Spraying gear stands on two level 18 mm tubes under a drone. This part fixes one corner of the gear's foot plate to a tube. Datum: the tube's axis.

- The foot plate is 3 mm thick and lies level, its underside 12 mm above the axis.
- It has two 4.5 mm holes for M4 × 25 screws, 14 mm to either side of the axis. They are reached only from above.
- The part goes onto the tube from its end, before assembly, and is later set to its place along it.
- A hose pulls down with up to 51 N. A knock on the spray nozzle tries to slide the part along the tube with about 100 N.
- Water, detergent, vibration.
- 800 a year.

Since the part may be threaded on from the tube's end, it can be one piece: a milled 6061 block with a 18.05 mm bore and a 1.5 mm slit on one side. The two screws that hold the plate also do the clamping, so there are no nuts to reach from below.

Both screw holes are clear in the upper half and tapped M4 in the lower, where medium threadlocker keeps the screws from shaking loose. The screw on the slit side closes the bore. At 2 N m it pulls 2 / (0.2 × 0.004) = 2.5 kN, and with friction of 0.15 on two sides the grip is about 750 N, against a 100 N knock.

The block is 24 mm high, which sets the plate's height and leaves 3 mm above and below the bore. Its 38 mm width leaves 2.7 mm of metal on either side of the clearance holes. It is 10 mm long along the tube.

The part in CadQuery (millimetres):

```python
"""Bar clamp. The tube's axis is z; +y is up, toward the foot plate."""

import cadquery as cq

CLEAR = {2.5: 2.7, 3: 3.4, 4: 4.5, 6: 6.6}
LEAD_IN = 0.5
SLIT = 1.5
COLLAR_PLAY = 0.05  # of an open collar on its tube
LEG_D = 18
BAR_CLAMP = (38, 24, 10)
BAR_SCREW = 14


def slit_collar(shape, bore, thickness):
    """A block along z with a bore for a tube of that size, slit toward +x."""
    collar = (
        cq.Workplane("XY")
        .placeSketch(shape)
        .extrude(thickness / 2, both=True)
        .faces(">Z")
        .workplane(origin=(0, 0, 0))
        .hole(bore + COLLAR_PLAY)
        .edges("%CIRCLE")
        .edges(cq.selectors.RadiusNthSelector(-1))
        .chamfer(LEAD_IN)
    )
    slit = cq.Workplane("XY").box(2 * bore, SLIT, thickness, centered=(False, True, True))
    return collar.cut(slit)


def bar_clamp_outline():
    return cq.Sketch().rect(*BAR_CLAMP[:2]).vertices().fillet(2)


clamp = (
    slit_collar(bar_clamp_outline(), LEG_D, BAR_CLAMP[2])
    .faces(">Y")
    .workplane(origin=(0, BAR_CLAMP[1] / 2, 0))
    .pushPoints([(-BAR_SCREW, 0), (BAR_SCREW, 0)])
    .cboreHole(4, CLEAR[4], BAR_CLAMP[1] / 2)
)

result = clamp
```
